A battery isolator and a pilot lamp sit in the side cover of a driverless truck, and this panel is the face around them. It fills a cut-out of 245 x 177 mm with 18 mm corners. Behind it is a steel bracket 124 mm wide, 4 mm below the cover's outer surface, which takes the force of the hand and carries the panel on two M4 screws, 56 mm apart and 66 mm above the centre. Both fittings have 22 mm necks: the isolator 26 mm below the centre, with a legend plate 74 mm wide, and the lamp 38 mm above. The cover must come off over the panel without touching it. Air should pass either side of the bracket. -25 °C; 150 a year.

At 150 a year a mould isn't worth making, so I mill the panel from 12 mm ABS sheet. ABS stays tough in the cold, and it insulates around a battery switch.

It measures 240 x 172 mm with 16 mm corners, which leaves 2.5 mm all round, so the cover lifts off without scraping. The bracket lies 4 mm down, so 12 mm of thickness brings the face 8 mm proud of the cover. The edge then hides the gap at a slant, and the panel can't be mistaken for part of the cover.

Two 22.5 mm holes take the necks, and two of 4.5 mm the screws. The bracket carries the load, so the panel is only clamped against it.

For air, nine slots of 36 x 9 mm stand on each side at a pitch of 16 mm. They start 65 mm from the centre, 3 mm beyond the bracket and well clear of the legend plate.

The model, in CadQuery:

```python
"""Isolator panel."""

import cadquery as cq

CLEAR = {3: 3.4, 4: 4.5, 5: 5.5, 6: 6.6, 8: 9, 10: 11, 12: 13.5, 14: 15.5, 16: 17.5, 20: 22, 24: 26}
BUTTON_HOLE = 22.5  # IEC 60947-5-1 push buttons
ISOLATOR_PANEL = (240, 172, 12)

PANEL_SCREWS, ISOLATOR_AT, PANEL_LAMP_AT = ((-28, 66), (28, 66)), (0, -26), (0, 38)

width, height, t = ISOLATOR_PANEL
result = (
    cq.Workplane("XY")
    .box(width, height, t, centered=(True, True, False))
    .edges("|Z")
    .fillet(16)
    .faces(">Z")
    .workplane(origin=(0, 0, t))
    .rarray(166, 16, 2, 9)
    .slot2D(36, 9)
    .cutThruAll()
    .pushPoints([ISOLATOR_AT, PANEL_LAMP_AT])
    .hole(BUTTON_HOLE)
    .pushPoints(PANEL_SCREWS)
    .hole(CLEAR[4])
)
```
